Base plate for a fence post, bolted to concrete with M10 anchors.

The post is a 50 x 50 x 5 steel tube, welded on; its axis is the datum. A 3 mm stiffening plate is welded on top as well, from the post's face 66 mm toward the inside of the fence. The whole weldment is washed and powder coated, and the tube's top is open only until then.

A person may lean on the post with 500 N at 1.5 m height, from either side: 750 Nm. People walk past outside, so reach no more than 80 mm there. Inside, 110 mm is free. Anchor washers are 21 mm across, and a socket must get onto each screw. We need 360 a year.

750 Nm on a small plate means far-apart anchors, so I reach 95 mm inward and only 70 mm outward. Two anchors stand inside at 75 mm, 25 mm either side of the stiffener. One is outside at 52 mm, and one on each flank at 47 mm. Washers clear the tube and the stiffener.

The inner two are 50 mm apart. M10 anchors need 40 to 50 mm, depending on the make, or the concrete may split between them. On a plate 60 mm wide all along they would be only 34 mm apart, 6 to 16 mm too close. So its last 40 mm inside are 86 mm wide, which leaves 18 mm from each hole's centre to the side, as in the ears.

Pushed inward, the post pulls the outer anchor with about 2.7 kN. Its ear is 36 mm wide, and 22 mm from the anchor it sees 2725 x 22 / (36 x 8² / 6) = 156 MPa. At 6 mm thickness that would be 278 MPa, too near the yield point even of S355, so I take 8 mm in that steel.

The ears are rounded about their holes, which leaves no corners to trip on outside; the wider inner end keeps four, rounded to 4 mm. An 11 mm hole under the tube drains wash water and vents the oven's heat.

All of it is one laser-cut outline, tumbled to take off the edges.

The part in FreeCAD (millimetres):

```python
"""Post foot. +x points into the cell; the holes take M10 anchors."""

import FreeCAD as App
import Part
from FreeCAD import Vector

CLEAR = {3: 3.4, 4: 4.5, 5: 5.5, 6: 6.6, 8: 9, 10: 11, 12: 13.5}  # ISO 273, medium
POST = 50
FOOT_T = 8
FOOT_REACH = 95


def rounded_plate(x0, x1, width, r):
    box = Part.makeBox(x1 - x0, width, FOOT_T, Vector(x0, -width / 2, 0))
    corners = [e for e in box.Edges if abs(e.CenterOfMass.z - FOOT_T / 2) < 0.01]
    return box.makeFillet(r, corners)


def slot_plate(length, width):
    r = width / 2
    c = length / 2 - r
    outline = Part.Wire([
        Part.LineSegment(Vector(-c, -r, 0), Vector(c, -r, 0)).toShape(),
        Part.Arc(Vector(c, -r, 0), Vector(c + r, 0, 0), Vector(c, r, 0)).toShape(),
        Part.LineSegment(Vector(c, r, 0), Vector(-c, r, 0)).toShape(),
        Part.Arc(Vector(-c, r, 0), Vector(-c - r, 0, 0), Vector(-c, -r, 0)).toShape(),
    ])
    return Part.Face(outline).extrude(Vector(0, 0, FOOT_T))


def clear(places, m, depth):
    return [Part.makeCylinder(CLEAR[m] / 2, depth + 1, p - Vector(0, 0, depth)) for p in places]


foot = rounded_plate(-POST / 2 - 5, FOOT_REACH, POST + 10, 4)
foot = foot.multiFuse([
    rounded_plate(FOOT_REACH - 40, FOOT_REACH, 86, 4),  # room for two anchors 50 apart
    slot_plate(90, 36).translated(Vector(-POST / 2, 0, 0)),
    slot_plate(130, 36).rotated(Vector(0, 0, 0), Vector(0, 0, 1), 90),
]).removeSplitter()

holes = clear([Vector(x, y, FOOT_T) for x, y in ((-52, 0), (0, -47), (0, 47), (FOOT_REACH - 20, -25), (FOOT_REACH - 20, 25))], 10, FOOT_T)
holes += clear([Vector(0, 0, FOOT_T)], 10, FOOT_T)  # vent

result = foot.cut(holes)
Part.show(result)
```
